The seat of an exercise bike slides on a short steel tube that is open at both ends. Each end needs a cover, because thighs and hands pass close to it.

- Tube: 56 mm wide and 26 mm high outside, corner radius 9 mm, walls 2 mm, chrome plated.
- Nothing may stand out beyond the tube's outline, where clothes or skin could catch.
- Near each end a 4.2 mm screw hangs down inside the tube, its centre at least 13 mm from that end.
- The cover must go on by hand, without tools or glue, and must not fall off when it is knocked.
- It must be soft to the touch and stand sweat.
- It may add up to 12 mm to the tube's length.
- 60,000 a year, two for each bike.

A soft plug answers all of this: it grips by its own squeeze and does not hurt when a leg meets it. I mould it in TPE.

The head follows the tube's outline exactly, 56 x 26 mm, and rounds off over 8 mm. The plug behind it is 9 mm deep. The screw's near side is 10.9 mm from the tube's end, so the plug stops almost 2 mm short of it.

The bore is 52 x 22 mm. The plug's body is only about 0.1 mm larger on each side, and slides in easily. Two rings round it stand out by 0.35 mm. They slope toward the tip, so they fold on the way in and dig in when pulled.

The plug is hollow, with a wall of about 1.8 mm. It can give as it is pushed in, and the moulding has no thick lump to sink.

CAD program (FreeCAD, mm):

```python
"""Rail cap. z points out of the tube, from its end; x lies along the tube's height (RAIL_W, 26) and y along its width (RAIL_H, 56)."""

from math import radians, sqrt, tan
import FreeCAD as App
import Part
from FreeCAD import Vector

SQUEEZE, RIB = 0.1, 0.35  # a soft plug and its barbed rings stand so far into their seat
RAIL_W, RAIL_H, wall, RAIL_R = 26, 56, 2, 9


def rounded(z, inset=0):
    """A wire round the rail's outline at height z, moved inward by inset."""
    x, y, r = RAIL_W / 2 - inset, RAIL_H / 2 - inset, RAIL_R - inset
    k = r * (1 - sqrt(0.5))
    edges = [
        Part.Arc(Vector(-x, r - y, z), Vector(k - x, k - y, z), Vector(r - x, -y, z)),
        Part.LineSegment(Vector(r - x, -y, z), Vector(x - r, -y, z)),
        Part.Arc(Vector(x - r, -y, z), Vector(x - k, k - y, z), Vector(x, r - y, z)),
        Part.LineSegment(Vector(x, r - y, z), Vector(x, y - r, z)),
        Part.Arc(Vector(x, y - r, z), Vector(x - k, y - k, z), Vector(x - r, y, z)),
        Part.LineSegment(Vector(x - r, y, z), Vector(r - x, y, z)),
        Part.Arc(Vector(r - x, y, z), Vector(k - x, y - k, z), Vector(-x, y - r, z)),
        Part.LineSegment(Vector(-x, y - r, z), Vector(-x, r - y, z)),
    ]
    return Part.Wire([edge.toShape() for edge in edges])


def hull(levels, smooth=False):
    """A loft up through levels (height, inset)."""
    return Part.makeLoft([rounded(z, inset) for z, inset in levels], True, not smooth)


def prism(z0, z1, draft, inset):
    """An outline from z0 down to z1, narrowing toward z1 by its draft."""
    return hull([(z1, inset + (z0 - z1) * tan(radians(draft))), (z0, inset)])


RAIL_CAP = [(0, 0), (3, 0.5), (6.5, 3), (8, 7)]

piece = hull(RAIL_CAP, smooth=True).fuse(prism(0, -9, 0.55, wall - 1.5 * SQUEEZE))
for z in (-3, -6):
    piece = piece.fuse(prism(z, z - 1.5, 18, wall - RIB))
piece = piece.cut(hull([(-9, wall + 1.6), (3, wall + 1.9), (5.5, 8)]))

result = piece
Part.show(result)
```
